The cap joins the turning parts of a propeller motor: magnet ring, shaft and propeller. Seen from above it turns anticlockwise, at up to 7,800 rpm, with 8 N of upward thrust and 0.14 N m at peak. The motor may reach 80 °C.

All heights are from the motor's mounting face.
- Shaft: 3.99 h6, hardened, its end at z = 25.6, gripped by this part. Its last 1 mm tapers to 3.39 mm.
- Upper bearing: a shim 6 mm across on its inner ring ends at z = 17.5, and the cap stands on it.
- Steel ring: 28 mm outside, bore 26 H7, top edge at z = 21.
- Magnets: fourteen, 4.4 mm wide, evenly spaced inside the ring, their tops at z = 19.
- Stator with its coils: fixed, up to z = 20.7 and radius 11.5. Its bore is 11 mm, and the fixed bearing tube in it ends at z = 17.
- Propeller nut: M6 x 1, 10.5 mm across, seated at z = 24. A counterbore of 8.1 mm, 3.5 mm deep, centres it.

Drag must tighten the nut. Cooling air leaves through the top. Make 20,000 a year.

Everything here turns about one axis, so the cap is turned from 6061 bar, then milled and anodised grey. Aluminium keeps the turning mass low.

The spigot is 26.06 h7, which is 0.018 to 0.060 mm tight in the steel ring. The shaft's bore is 3.96 H7, 0.010 to 0.030 mm tight. At 80 °C aluminium outgrows the steel shaft by only about 0.003 mm, so it still grips. The shaft stops on a flat floor, and a small pocket above takes the trapped air.

Fourteen slots, 4.5 mm wide and 1.5 mm high, in the spigot's edge space the magnets. The recess round the 9 mm hub goes up to z = 21.6 and clears the coils by 0.9 mm. Six 4.5 mm holes let the air out.

On top, an 8 mm boss centres the nut, with two flats 7 mm apart. The seated nut covers them, so a spanner reaches them only with the nut off; to loosen the nut, hold the steel ring. Above it stands the M6 stud with a relief at its root. For anticlockwise rotation its thread is right-hand, so drag tightens the nut.

CAD program (build123d, mm):

```python
"""Bell cap CCW."""

from math import radians, tan
from build123d import *

STANDING = (Align.CENTER, Align.CENTER, Align.MIN)
MOTOR_D, MOTOR_H = 28, 24
BEARING_W = 4
BEARING_Z = (2.2, 13)
TUBE_TOP = BEARING_Z[1] + BEARING_W
POLES = 14
MAGNET_W = 4.4
POLE_SLOT_W, POLE_SLOT_H = MAGNET_W + 0.1, 1.5  # slots in the cap's spigot space the magnets
RING_TOP = 21
SHIM_T = 0.5
SHAFT_Z = (0.3, 25.6)
CAP_SPIGOT_D, CAP_BORE = 26.06, 3.96  # h7 and H7: ring and shaft stay tight on a cold and on a hot cap
CAP_RECESS_D, CAP_TOP_D, CAP_PILOT = 23.8, 22, 3.8
CAP_BOTTOM, CAP_FLOOR, CAP_RIM, CAP_HUB_D = TUBE_TOP + SHIM_T, 21.6, 21.6, 9
CAP_REAMED, AIR_POCKET = SHAFT_Z[1] - 0.5, (2, 0.8)  # the pocket takes the air that the shaft shuts in
VENTS, VENT_D, VENT_R = 6, 4.5, 8.1
BOSS_D, BOSS_FLATS, BOSS_H = 8, 7, 3
STUD_D = 6
STUD_H = 11.5
RELIEF_D = 4.7
RELIEF_W = 1.5
LEAD_IN = 0.3


def drill_point(d):
    """Length of a carbide drill's 140 degree point."""
    return d / 2 * tan(radians(20))


c, boss_top, tip = LEAD_IN, MOTOR_H + BOSS_H, MOTOR_H + STUD_H
stop, (pocket_d, pocket_h) = SHAFT_Z[1], AIR_POCKET
with BuildPart() as cap:
    with BuildSketch(Plane.XZ):
        Polygon((0, CAP_BOTTOM), (CAP_SPIGOT_D / 2 - c, CAP_BOTTOM), (CAP_SPIGOT_D / 2, CAP_BOTTOM + c),
                (CAP_SPIGOT_D / 2, RING_TOP), (MOTOR_D / 2, RING_TOP), (MOTOR_D / 2, CAP_RIM), (CAP_TOP_D / 2, MOTOR_H), (BOSS_D / 2, MOTOR_H), (BOSS_D / 2, boss_top - c),
                (BOSS_D / 2 - c, boss_top), (RELIEF_D / 2, boss_top), (RELIEF_D / 2, boss_top + RELIEF_W), (STUD_D / 2, boss_top + RELIEF_W),
                (STUD_D / 2, tip - (STUD_D - RELIEF_D) / 2), (RELIEF_D / 2, tip), (0, tip), align=None)
        # bore for the shaft
        Polygon((0, CAP_BOTTOM), (CAP_BORE / 2 + c, CAP_BOTTOM), (CAP_BORE / 2, CAP_BOTTOM + c), (CAP_BORE / 2, CAP_REAMED), (CAP_PILOT / 2, CAP_REAMED), (CAP_PILOT / 2, stop),
                (pocket_d / 2, stop), (pocket_d / 2, stop + pocket_h), (0, stop + pocket_h + drill_point(pocket_d)), align=None, mode=Mode.SUBTRACT)
    revolve()
    with BuildSketch(Plane.XY.offset(CAP_BOTTOM)):  # room for the coils, round the hub
        Circle(CAP_RECESS_D / 2)
        Circle(CAP_HUB_D / 2, mode=Mode.SUBTRACT)
    extrude(amount=CAP_FLOOR - CAP_BOTTOM, mode=Mode.SUBTRACT)
    with Locations((0, 0, CAP_BOTTOM)), PolarLocations(CAP_RECESS_D / 2, POLES):
        Box(4, POLE_SLOT_W, POLE_SLOT_H, align=STANDING, mode=Mode.SUBTRACT)
    with Locations((0, 0, MOTOR_H)):
        with PolarLocations(VENT_R, VENTS):
            Hole(VENT_D / 2)
        with GridLocations(0, BOSS_FLATS + 2, 1, 2):
            Box(BOSS_D, 2, BOSS_H, align=STANDING, mode=Mode.SUBTRACT)  # flats for a spanner, within reach only while the nut is off

result = cap.part
```
